- In the ball valves of a laboratory filtration manifold, this part presses the seats onto the ball from above and keeps them there. Filtrate runs down through it.
- Datum: the shoulder in the valve's top port, heights upward.
- Port: G1/4 parallel thread. A relief without thread takes up the first 2.15 mm above the shoulder. The chamber below is 11.8 mm across.
- Seat: PTFE, its back level with the shoulder, 9 mm outside and 6.4 mm inside. Round it lies a 9 x 1 mm O-ring, which needs a flat backing out to 11 mm.
- The part must land on the shoulder, since this sets the seats' preload. It is tightened to 3 N m.
- Another screwed part ends 6.7 mm above the shoulder.
- The passage must be at least 5 mm wide.
- It meets water and 70% ethanol, is steamed at 121 °C, and must not rust or shed.
- Three per unit, 3,000 a year.

This is a short threaded ring, turned from 304 with a G1/4 thread along its whole length. A hexagon is broached right through it and serves as both key socket and passage, so no slots or pin holes break the face that backs the seat.

The hexagon is 6 mm across flats, 1 mm over the 5 mm asked. Its corners reach 6.9 mm, which leaves a ring about 1 mm wide behind the seat's 9 mm back. An 8 mm hexagon would have corners at 9.2 mm and cut in under the O-ring.

The length is 6 mm. The first 2.15 mm stands in the port's relief, so 3.85 mm engages, nearly three threads. A 3 mm ring would hold by less than one. At 6 mm it still stays 0.7 mm clear of the part above.

The lower face is flat, so it meets seat, O-ring and shoulder in one plane; its edge has a 0.2 mm chamfer. The ring is tumbled to take off burrs, then passivated.

The part in CadQuery (millimetres):

```python
"""Retainer."""

import math

import cadquery as cq

BREAK = 0.2  # chamfer on narrow faces
G14 = 13.16
RETAINER_L, RETAINER_KEY = 6, 6  # tightened to 3 N m against the shoulder at the chamber's mouth

retainer = (
    cq.Workplane("XY")
    .circle(G14 / 2)
    .extrude(RETAINER_L)
    .faces("<Z")
    .edges()
    .chamfer(BREAK)
)
key = (
    cq.Workplane("XY")
    .polygon(6, RETAINER_KEY / math.cos(math.pi / 6))
    .extrude(RETAINER_L)
)

result = retainer.cut(key)
```
